Two shafts in a robot wrist meet end to end and need a coupling. Both have involute splines of module 0.8 with 17 teeth and a pressure angle of 20 degrees, 15 mm over the tips.

Datum is the rear face of the first shaft's ball bearing (15 x 28 x 7 mm). That shaft's teeth run from 9 to 25 mm. The second shaft ends at 26 mm, has teeth up to 39 mm, and a shoulder at 50 mm. The coupling stays on the first shaft and keeps the bearing's inner ring in place. The second shaft is pushed in when the wrist is fitted.

Everything turns inside a tube of 21.5 mm bore that has its own speed, so there must be no contact. Torque is 23 N m at peak, at 2,755 rpm. 200 a year.

A plain sleeve with one spline right through it serves both shafts. The tube's 21.5 mm bore decides the outside: 19 mm leaves 1.25 mm all round, and lets the end face press on the bearing's inner ring alone. About 1.8 mm of wall remains outside the spline, where 23 N m gives some 30 MPa in shear.

The sleeve is 44 mm long. It covers all the teeth of both shafts and stops 6 mm short of the second shaft's shoulder, so that shaft can move with heat, though only 1 mm toward the first before their ends meet. On the first shaft it is bonded.

So thin a wall would go out of round if it were quenched. I turn it from bar of 42CrMo4 that is already heat-treated, and broach the spline last.

The model, in FreeCAD:

```python
"""Spline sleeve, along z. The bearing's rear face, the brief's datum, is at z = 93; the second shaft comes in from the top."""

import FreeCAD as App
import Part
from FreeCAD import Vector
from math import acos, cos, pi, radians, sin, tan

LEAD_IN = 0.4
MODULE, TEETH = 0.8, 17  # J6 spline: involute, centred on its flanks
SPLINE_BORE = round(MODULE * (TEETH - 1.2), 1)
START, END = 93, 137
OUTSIDE = 19


def polar(radius, angle, z):
    return Vector(radius * cos(angle), radius * sin(angle), z)


def round_body(start, end, outside, inside, lead=LEAD_IN):
    """A sleeve with its standing edges chamfered, outside and in the bore."""
    r, bore = outside / 2, inside / 2
    profile = [(r - lead, start), (r, start + lead), (r, end - lead), (r - lead, end),
               (bore + lead, end), (bore, end - lead), (bore, start + lead), (bore + lead, start)]
    points = [Vector(x, 0, z) for x, z in profile]
    face = Part.Face(Part.makePolygon(points + points[:1]))
    return face.revolve(Vector(0, 0, 0), Vector(0, 0, 1), 360)


def gap_flank(module, teeth, heights):
    """(radius, angle from the middle of a gap) up one involute flank, 20 degrees pressure angle."""
    r, pressure = module * teeth / 2, radians(20)

    def angle(at):
        roll = acos(min(1, r * cos(pressure) / at))
        return pi * module / 2 / (2 * r) - tan(pressure) + pressure + tan(roll) - roll
    return [(r + k * module, angle(r + k * module)) for k in heights]


def socket_flanks(module, teeth, z):
    """Three points on each flank of a spline's socket, in turn round it."""
    flank = gap_flank(module, teeth, (-0.7, 0.2, 1.1))
    return [[polar(r, 2 * pi * (k + 0.5) / teeth + side * turn, z) for r, turn in flank[::side]]
            for k in range(teeth) for side in (-1, 1)]


def spline_bore(module, teeth, start, end):
    flanks = socket_flanks(module, teeth, start)
    edges = []
    for a, b in zip(flanks, flanks[1:] + flanks[:1]):
        edges.append(Part.Arc(*a).toShape())
        edges.append(Part.LineSegment(a[-1], b[0]).toShape())
    return Part.Face(Part.Wire(edges)).extrude(Vector(0, 0, end - start))


sleeve = round_body(START, END, OUTSIDE, SPLINE_BORE)
result = sleeve.cut(spline_bore(MODULE, TEETH, START, END))
Part.show(result)
```
